Please design the inner coil of a 6300 kVA transformer, one for each of the three limbs: 333 turns, 10.5 kV, 200 A.

Datum: the limb's axis, at the coil's foot. The coil has the space between radius 190 and 238.4 mm, 920 mm high, with oil ducts inside and outside it. Twelve evenly spaced strips, 12 mm wide, hold each duct open, also any within the coil; one stands in line with the middle of the ends' window. It is pressed from above, and a short circuit brings 2.6 kA for 2 s and an axial thrust of up to 110 kN on the limb.

Both ends must leave at the top, on the same side, through a window 80 mm wide between radius 186 and 267 mm. Two copper bars, 20 mm wide, wait there 25 mm either side of the centreline. They start at radius 242 mm, with their undersides 1029.5 mm up.

Loss per coil: at most 6 kW at 75 °C. 360 a year.

Loss sets the section. Two copper strips of 15 × 2.4 mm give 72 mm²; 333 turns of 1.35 m then lose 0.0216 × 448/72 × 200² = 5.4 kW by resistance alone. Aluminium would need 1.6 times the section, which the 48 mm of radial space can't hold along with a duct.

A solid coil 48 mm thick would trap heat in its middle. It is therefore split into two sleeves, each 20 mm thick, with 8 mm for oil between them. Each holds three layers.

Six layers also put both ends at the top: the winding starts at the top inside, crosses the duct at the foot, and finishes at the top outside. The ends rise at radius 193 and 233 mm, 25 mm either side of the centreline, and bend outward to radius 260 mm. There they lap 18 mm under the bars for brazing. Both sleeves are the full 920 mm high, so both take the pressing force.

The leakage field adds to the loss. It rises across the coil to 1.26 × 10⁻⁶ × 333 × 200/0.92 = 0.091 T, and its eddy currents cost 0.2 kW. The two strips lie one on the other, some 2.9 mm apart with their paper, so the field, at half that value on average, induces 314 × 333 × 1.35 × 0.0029 × 0.0455 = 18.6 V between them. That drives 35 A round their 0.54 Ω and costs another 0.65 kW: the coil would lose 6.2 kW, which is too much. The strips must therefore change places where they cross the duct, so that the inner one goes on as the outer one. That halves the voltage and leaves 0.16 kW, and the coil then loses 5.8 kW. The model doesn't show this swap.

The model, in OpenSCAD:

```openscad
// LV winding. Six layers: it starts at the top inside, crosses the duct at the foot, and finishes at the top outside.

$fn = 360;

FLOOR_T = 15;
SKID_H = 160;
FLOOR_Z = SKID_H + FLOOR_T;
LV_WIRE = [15, 2.4];
CORE_D = 350;
SOLE_T = 20;
FRAME_H = 330;
LOW_FRAME_Z = FLOOR_Z + SOLE_T;
BLOCK_T = 28;
END_RING_H = 70;
COIL_H = 920;
COIL_Z = LOW_FRAME_Z + FRAME_H + BLOCK_T + END_RING_H;
STRIPS = 12;
CORE_TUBE = [CORE_D / 2 + 3, CORE_D / 2 + 7];  // inner and outer radius of the cylinder inside the coil's inner duct
CORE_STRIP_T = 8;
LV_HALF = 20;  // three layers with their insulation lie at each side of a cooling duct
LV_STRIP_T = 8;
LV_COIL = [CORE_TUBE[1] + CORE_STRIP_T + 0.1, CORE_TUBE[1] + CORE_STRIP_T + 2 * LV_HALF + LV_STRIP_T + 0.3];
BUS_T = 5;
RISER_X = 25;
RISER_Z = 1655;
START_R = 193;
RISER_R = 233;
LV_END_R = 260;
END_IN = 5;

inner = LV_COIL[0];
outer = LV_COIL[1];
top = RISER_Z - BUS_T / 2 - LV_WIRE[1] - COIL_Z;

function arc(centre, radius, from, to, steps = 24) =
    [for (i = [0:steps]) let (a = from + (to - from) * i / steps)
        centre + radius * [cos(a), sin(a)]];

// A strip in the YZ plane, astride it: its middle rises at y = r from z = low to z = high, then runs out to y = end; radius is inside the bend.
module folded(r, low, high, end, thickness, width, radius) {
    half = thickness / 2;
    centre = [r + half + radius, high - half - radius];
    rotate([90, 0, 90])
        linear_extrude(width, center = true)
            polygon(concat(
                [[r - half, low]],
                arc(centre, radius + thickness, 180, 90),
                [[end, high + half], [end, high - half]],
                arc(centre, radius, 90, 180),
                [[r + half, low]]
            ));
}

module sleeve(radii, height) {
    linear_extrude(height)
        difference() {
            circle(radii[1]);
            circle(radii[0]);
        }
}

union() {
    // the turns and their paper are drawn as plain sleeves
    for (radii = [[inner, inner + LV_HALF], [outer - LV_HALF, outer]])
        sleeve(radii, COIL_H);

    rotate([0, 0, 180 / STRIPS])
        translate([(inner + outer) / 2 - LV_HALF / 2, -LV_WIRE[1], 0])
            cube([LV_HALF, 2 * LV_WIRE[1], LV_WIRE[0]]);

    for (end = [[-RISER_X, START_R], [RISER_X, RISER_R]])
        translate([end[0], 0, 0])
            folded(end[1], COIL_H - END_IN, top, LV_END_R, 2 * LV_WIRE[1], LV_WIRE[0], 6);
}
```
